Job: keep a drone's liquid tank from lifting, shifting sideways or sliding fore and aft. The tank weighs 43.5 kg full and hangs between two beams, with one of these parts at each beam.

Take the aircraft's centreline and the beam's underside as datum. The beam covers 144 to 164 mm from the centreline. Two M4 threads in its underside lie 154 mm out and 50 mm apart. The tank's side, 141 mm out, has a pocket whose floor is at 129 mm, give or take 2 mm from moulding. The pocket runs from 4.5 mm below the beam's underside to 8 mm above it, and is 74 mm long, centred between the threads.

Allow 215 N of lift at each side, from a one g jolt. The part has to be fitted from below after the tank is in. Fertiliser and wash water reach it. Make 600 a year.

A flat plate under the beam does all three jobs. It is laser-cut from 3 mm aluminium, 35 x 72 mm, and reaches from the beam's outer face to the pocket's floor.

When the tank lifts, the pocket's lower edge meets the plate after 1.5 mm and presses it up against the beam. So the beam takes the lift, and the two screws only resist the prying. At the beam's inner edge the plate is bent by 215 N x 9 mm; over a section of 72 x 3 mm that is 18 MPa.

At 72 mm long it has 1 mm of play at each end of the pocket, which limits the slide fore and aft. Sideways, the plate's edge is pushed against the pocket's floor before the screws are tightened. The holes are slots, 4.5 mm wide with 4 mm between centres, which covers the 2 mm either way that the moulding may vary. The corners have a 4 mm radius, so they don't dig into the tank.

The model, in CadQuery:

```python
"""Tank keeper."""

import cadquery as cq

CLEAR = {2: 2.4, 3: 3.4, 4: 4.5, 5: 5.5, 6: 6.6}
PLATE_T = 3
BEAM_X = 154
BEAM_W = 20
BEAM_OUT = BEAM_X + BEAM_W / 2
KEEPER_SCREWS = (-100, -50)
KEEPER_X, KEEPER_L, KEEPER_SLOT = 129, 72, 4


def make_tank_keeper():
    """Reaches from under a beam into the tank's pocket; its slots set it against the pocket's floor.
    x runs out from the aircraft's centreline. z = 0 is the plate's underside, so the beam's underside is at z = 3. y = 0 lies 75 mm behind the plate's middle."""
    middle = sum(KEEPER_SCREWS) / 2
    slots = (
        cq.Workplane("XY")
        .pushPoints([(BEAM_X, y) for y in KEEPER_SCREWS])
        .slot2D(KEEPER_SLOT + CLEAR[4], CLEAR[4])
        .extrude(PLATE_T)
    )
    return (
        cq.Workplane("XY", origin=((KEEPER_X + BEAM_OUT) / 2, middle, 0))
        .box(BEAM_OUT - KEEPER_X, KEEPER_L, PLATE_T, centered=(True, True, False))
        .edges("|Z")
        .fillet(4)
        .cut(slots)
    )


result = make_tank_keeper()
```
